Each wing of a toy drone stands on one wheel. We need the leg between them, the same piece on both sides: 200,000 a year.

Datum is the floor under the axle, x forward, y across the craft. The wheel is 13.2 mm in diameter, its hub 3 mm wide. Its steel pin lies at z 6.6 and is 5.6 mm long, with a 1.4 mm shank and a knurl under the head with crests at 1.6 mm. The wing's underside is at z 31.2. It is soft foam, and only a strip from x -8 to 5 is left between a rotor duct and the trailing edge. A thicker boom begins 19 mm inboard of the axle.

A hard landing puts 6.4 N on the wheel. The leg is glued on, and should find its own place.

The foam strip is only 13 mm wide at its narrowest, so the leg spreads its load. A foot 48 mm long and 5.5 mm wide runs along the strip, and its inner end reaches 5 mm into the boom. Mean pressure is 6.4 / (48 × 5.5) = 0.024 MPa. A rib under the foot is 3.5 mm deep at the middle and runs out to 0.6 mm at the ends, as the bending does. The foot is as long on both sides of the axle, so one piece serves both wings.

A 9 × 12 mm plate adds glue area round the leg, and two 2 mm pegs place it.

Two cheeks, 1 mm thick and 3.5 mm apart, hold the wheel. Their 1.48 mm holes grip the pin's knurl and pass its shank. A cross plate stiffens the cheeks above the wheel. Each cheek has a small slot. The leg is injection moulded in ABS, which glues well.

The part in CadQuery (millimetres):

```python
"""Main leg. Stands over its wheel's axle; plate and foot are glued under the wing, and the foot's inner end into a seat in the boom."""

import math
import cadquery as cq

SLOPE = math.tan(math.radians(1))  # draft of the plastic pieces
WING_Z = 31.2
WHEEL_R = 6.6
AXLE_L = 5.6
FORK_HOLE = 1.48
LEG_T = 1
PLATE_T = 0.9
FORK_GAP = 3.5
FORK_R = 2.2
MAIN_PLATE = (9, 12, 1.5)
MAIN_DOOR = (1.8, 11, 17)
MAIN_PEGS = ((0, 3.5), (0, -3.5))
MAIN_PEG = (2, 1.2)
MAIN_FOOT, MAIN_RIB = (5.5, 48, 1.5), (3.5, 0.6)  # a ribbed foot leads the leg's load past the wing's thin strip, into the boom; the rib's depth in the middle and at its ends
CHEEK_SLOT, CHEEK_SLOT_Z = (4.5, 1), 11.2


def block(length, width, r, z0, z1, at=(0, 0), slope=SLOPE):
    """A drafted block with round corners that has its size at z0 and narrows toward z1."""
    def outline(z, less):
        sketch = cq.Sketch().rect(length - 2 * less, width - 2 * less)
        if r:
            sketch = sketch.vertices().fillet(max(r - less, 0.1))
        return sketch.moved(cq.Location(cq.Vector(*at, z)))
    return cq.Workplane("XY").placeSketch(outline(z0, 0), outline(z1, slope * abs(z1 - z0))).loft(ruled=True)


def fork(top, back, front, root=LEG_T + 0.1):
    """Two cheeks from z = top down round an axle on the origin's plumb line, with the holes for its pin; over the wheel they thicken to root."""
    side = (
        cq.Workplane("XZ")
        .moveTo(-FORK_R, WHEEL_R)
        .lineTo(back, top)
        .lineTo(front, top)
        .lineTo(FORK_R, WHEEL_R)
        .threePointArc((0, WHEEL_R - FORK_R), (-FORK_R, WHEEL_R))
        .close()
        .moveTo(0, WHEEL_R)
        .circle(FORK_HOLE / 2)
        .extrude(AXLE_L, both=True)
    )
    y, tip, over = FORK_GAP / 2, WHEEL_R - 3, 2 * WHEEL_R + 1
    cheeks = (
        cq.Workplane("YZ")
        .polyline([
            (y, tip),
            (y + LEG_T, tip),
            (y + LEG_T + 0.04, WHEEL_R + 1.3),
            (y + root, over),
            (y + root + 0.01 * (top - over), top),
            (y - 0.009 * (top - tip), top),
        ])
        .close()
        .extrude(15, both=True)
        .mirror("XZ", union=True)
    )
    return side.intersect(cheeks)


low, (door_x, door_w, door_z) = WING_Z - PLATE_T, MAIN_DOOR

half = [(MAIN_FOOT[1] / 2 - 0.5, low), (MAIN_FOOT[1] / 2 - 0.6, low - MAIN_RIB[1]), (door_w / 2, low - MAIN_RIB[0])]
rib = (
    cq.Workplane("YZ", origin=(door_x, 0, 0))
    .polyline(half + [(-y, z) for y, z in reversed(half)])
    .close()
    .extrude(LEG_T / 2, both=True)
)

pegs = (
    cq.Workplane("XY", origin=(0, 0, WING_Z))
    .pushPoints(MAIN_PEGS)
    .circle(MAIN_PEG[0] / 2)
    .extrude(MAIN_PEG[1], taper=math.degrees(math.atan(SLOPE)))
)

cheek_slot = (
    cq.Workplane("XZ")
    .center(0, CHEEK_SLOT_Z)
    .slot2D(*CHEEK_SLOT, 90)
    .extrude(AXLE_L / 2 + 0.5, both=True)
)

result = (
    block(*MAIN_PLATE, WING_Z, low)
    .union(block(*MAIN_FOOT, WING_Z, low))
    .union(fork(low, 0.2 - MAIN_PLATE[0] / 2, door_x + 1.3))
    .union(block(PLATE_T, door_w - 0.6, 0, door_z, low, (door_x, 0), -0.009))
    .union(rib)
    .union(pegs)
    .cut(cheek_slot)
)
```
